Six buttons that let go a robot's brakes sit in an upright row, 19 mm apart, behind a 20 × 120 mm window in a flat steel cover. They need protection from being knocked from the front side, while a finger must still reach each one. From the middle of the row, the cover has three M3 threads 17 mm to the rear, at the middle and 48 mm above and below. There is free room 35 mm to the rear, 70 mm to the front and 90 mm up and down. Somebody may lean on the part with 100 N. One goes on each of 1,500 robots a year.

A wall beside the buttons stops a knee or a tool and leaves the row open to a finger. The guard is a flat plate with one edge bent outward, laser-cut from 3.04 mm S235 and powder-coated black, so that it stands out on the cover.

The plate repeats the cover's 20 × 120 mm window, which also sets the buttons one sheet thickness deeper. The wall is 130 mm long, longer than the 95 mm row, and stands 43 mm off the cover. Its near face is 28 mm from the buttons' centres, enough for a finger. Its outer corners are rounded with 16 mm.

Leaning on the tip with 100 N bends the wall's root to about 20 MPa. The plate is weaker beside its window: there two strips 16 mm wide carry the same moment at about 85 MPa, against the 235 MPa at which S235 yields. Pushed toward the buttons, the guard levers on its rear edge, 8 mm from the screws, and each M3 takes about 180 N.

CAD program (build123d, mm):

```python
"""Button guard.

x runs to the front and y up, with the middle of the row of buttons at (146, 484).
The plate lies on the cover with its face at z = 3.04, and the wall stands out toward -z.
"""

import math
from typing import NamedTuple
from build123d import *

PITCH = {3: 0.5, 4: 0.7, 5: 0.8, 6: 1, 8: 1.25, 10: 1.5, 12: 1.75, 16: 2, 20: 2.5, 24: 3, 27: 2}
CLEARANCE = {3: 3.4, 4: 4.5, 5: 5.5, 6: 6.6, 8: 9, 10: 11, 12: 13.5, 16: 17.5, 20: 22, 24: 26}
HEAD = {3: (5.5, 2.5), 4: (7, 3), 5: (8.5, 4), 6: (10, 5), 8: (13, 6), 10: (16, 8), 12: (18, 10), 16: (24, 14), 20: (30, 17), 24: (36, 19)}  # ISO 4762: diameter, key
SHEET_T, BEND_R = 3.04, 4


def sign(way):
    return 1 if way[0] == "+" else -1


def opposite(way):
    return "+-"[way[0] == "+"] + way[1]


def polar(radius, angle, about=(0, 0)):
    return (about[0] + radius * math.cos(math.radians(angle)), about[1] + radius * math.sin(math.radians(angle)))


def grid(us, vs):
    return [(u, v) for u in us for v in vs]


def corners(points, radius=0):
    """The outline of a polygon; a point's third number, or else radius, rounds its corner."""
    if sum(p[0] * q[1] - q[0] * p[1] for p, q in zip(points, points[1:] + points[:1])) < 0:
        points = points[::-1]
    arcs = []
    for before, p, after in zip(points[-1:] + points[:-1], points, points[1:] + points[:1]):
        a, b = (Vector(*p[:2]) - Vector(*before[:2])).normalized(), (Vector(*after[:2]) - Vector(*p[:2])).normalized()
        r = math.copysign(p[2] if len(p) > 2 else radius, a.cross(b).Z)
        arcs.append((p[0] - r * (a.Y + b.Y) / (1 + a.dot(b)), p[1] + r * (a.X + b.X) / (1 + a.dot(b)), r))
    return arcs


def oblong(u0, u1, v0, v1, radius=0):
    return corners([(u0, v0), (u1, v0), (u1, v1), (u0, v1)], radius)


def normals(outline):
    """The outward direction, in radians, of the straight that follows each corner."""
    return [math.atan2(q[1] - p[1], q[0] - p[0]) - math.acos((p[2] - q[2]) / math.dist(p[:2], q[:2])) for p, q in zip(outline, outline[1:] + outline[:1])]


def arcs_of(outline):
    """Each corner as its start, middle and end."""
    ways = normals(outline)
    for (u, v, r), a, b in zip(outline, ways[-1:] + ways[:-1], ways):
        turn = (b - a) % math.tau if r > 0 else -((a - b) % math.tau)
        yield [polar(r, math.degrees(a + turn * f), (u, v)) for f in (0, 0.5, 1)]


class Holes(NamedTuple):
    """Holes of one size. kind: drill, flat (a spot face or counterbore), ream or tap."""
    way: str
    top: float
    depth: float
    d: float
    spots: list
    kind: str = "drill"

    def drilled(self):
        """The drill's diameter, and the depth of its full diameter."""
        if self.kind == "tap":
            return round(self.d - PITCH[self.d] + 0.01, 1), self.depth + 2 * PITCH[self.d]
        return {16: 15.875, 20: 19.844, 24: 23.812}.get(self.d, self.d - 0.2) if self.kind == "ream" else self.d, self.depth


class Bolts(NamedTuple):
    """Socket screws that pass through grip and enter their threads at face."""
    way: str
    face: float
    grip: float
    size: int
    length: int
    spots: list

    @property
    def head(self):
        return self.face + sign(self.way) * self.grip

    def tapped(self, depth=None):
        return [Holes(self.way, self.face, depth or math.ceil(self.length - self.grip + 2 * PITCH[self.size]), self.size, self.spots, "tap")]

    def cleared(self, sunk=0, d=None):
        seats = [Holes(self.way, self.head + sign(self.way) * sunk, sunk, d or math.ceil(HEAD[self.size][0]) + 2, self.spots, "flat")] if sunk else []
        return seats + [Holes(self.way, self.head, self.grip + 1, CLEARANCE[self.size], self.spots)]

    def from_thread_side(self):
        return [Holes(opposite(self.way), self.face, self.grip + 1, CLEARANCE[self.size], self.spots)]

    def punched(self):
        return [(u, v, CLEARANCE[self.size]) for u, v in self.spots]


class Sheet(NamedTuple):
    """A flat of sheet on z = 0: holes and taps are (x, y, size), windows are outlines."""
    outline: list
    holes: list = []
    taps: list = []
    windows: list = []
    flanges: list = []


class Flange(NamedTuple):
    """A leg bent from the middle of an edge, toward +z or, with a negative angle, toward -z; in the leg, y runs outward from the bend."""
    at: tuple
    heading: float
    width: float
    angle: float
    leg: Sheet
    t: float = SHEET_T
    radius: float = BEND_R


def leg(width, length, radius=6, **more):
    return Sheet(corners([(-width / 2, 0), (width / 2, 0), (width / 2, length, radius), (-width / 2, length, radius)]), **more)


COVER_Y = 224
FOAM_SQUEEZED = 2
COVER_BOLTS = Bolts("+y", COVER_Y, FOAM_SQUEEZED + SHEET_T, 6, 16, [(285, 651), (129, 644), (104, 520), (105, 386), (312, 436)])
BRAKE_BOARD_AT = (154, 484)
COVER_OUT = COVER_BOLTS.head
BUTTON_X = 146
BUTTON_WINDOW = [(BUTTON_X, BRAKE_BOARD_AT[1] - 50, 10), (BUTTON_X, BRAKE_BOARD_AT[1] + 50, 10)]
GUARD_BOLTS = Bolts("+y", COVER_OUT, SHEET_T, 3, 8, grid([BUTTON_X - 17], (436, 484, 532)))
BUTTON_GUARD = Sheet(corners([(121, 408, 20), (170, 408, 10), (170, 560, 10), (121, 560, 20)]), GUARD_BOLTS.punched(), windows=[BUTTON_WINDOW], flanges=[Flange((170, 484), 0, 130, -90, leg(130, 36, 16))])


def point(axis, level, u=0, v=0):
    return Vector({"x": (level, u, v), "y": (u, level, v), "z": (u, v, level)}[axis[-1]])


def direction(way):
    return point(way, sign(way))


def on_face(way, level, at=(0, 0), turn=0):
    """A place on a face, with z along way and x along the face's first coordinate."""
    return Plane(point(way, level, *at), point(way, 0, 1, 0), direction(way)).location * Rot(0, 0, turn)


def wire(axis, level, outline):
    arcs, edges = [[point(axis, level, *p) for p in arc] for arc in arcs_of(outline)], []
    for arc, after, corner in zip(arcs, arcs[1:] + arcs[:1], outline):
        edges += [Edge.make_three_point_arc(*arc)] if corner[2] else []
        edges += [Edge.make_line(arc[2], after[0])] if (after[0] - arc[2]).length > 1e-6 else []
    return Wire(edges)


def prism(axis, outline, a, b):
    return Solid.extrude(Face(wire(axis, a, outline)), point(axis, b - a))


def rod(axis, d, a, b, at=(0, 0)):
    return Solid.make_cylinder(d / 2, abs(b - a), Plane(on_face("+" + axis[-1], min(a, b), at)))


def flange_root(flange):
    return Pos(*flange.at) * Rot(0, 0, flange.heading - 90)


def flange_place(flange):
    """Where a leg lies after bending, on its parent flat."""
    hinge = flange.t + flange.radius if flange.angle > 0 else -flange.radius
    return flange_root(flange) * Pos(0, 0, hinge) * Rot(flange.angle, 0, 0) * Pos(0, 0, -hinge)


def folded(sheet, t=SHEET_T):
    legs = [flange_place(f) * folded(f.leg, t) for f in sheet.flanges]
    with BuildPart() as piece:
        extrude(Face(wire("z", 0, sheet.outline)), t, dir=(0, 0, 1))
        for opening in [rod("z", d, 0, t, (x, y)) for x, y, d in sheet.holes + sheet.taps] + [prism("z", w, 0, t) for w in sheet.windows]:
            add(opening, mode=Mode.SUBTRACT)
        for f, bent in zip(sheet.flanges, legs):
            hinge = Axis((0, 0, t + f.radius), (1, 0, 0)) if f.angle > 0 else Axis((0, 0, -f.radius), (-1, 0, 0))
            add(flange_root(f) * Solid.revolve(Face(wire("y", 0, oblong(-f.width / 2, f.width / 2, 0, t))), abs(f.angle), hinge))
            add(bent)
    return piece.part


sheet = BUTTON_GUARD
t = SHEET_T

legs = [flange_place(f) * folded(f.leg, t) for f in sheet.flanges]
with BuildPart() as piece:
    extrude(Face(wire("z", 0, sheet.outline)), t, dir=(0, 0, 1))
    for opening in [rod("z", d, 0, t, (x, y)) for x, y, d in sheet.holes + sheet.taps] + [prism("z", w, 0, t) for w in sheet.windows]:
        add(opening, mode=Mode.SUBTRACT)
    for f, bent in zip(sheet.flanges, legs):
        hinge = Axis((0, 0, t + f.radius), (1, 0, 0)) if f.angle > 0 else Axis((0, 0, -f.radius), (-1, 0, 0))
        add(flange_root(f) * Solid.revolve(Face(wire("y", 0, oblong(-f.width / 2, f.width / 2, 0, t))), abs(f.angle), hinge))
        add(bent)

result = piece.part
```
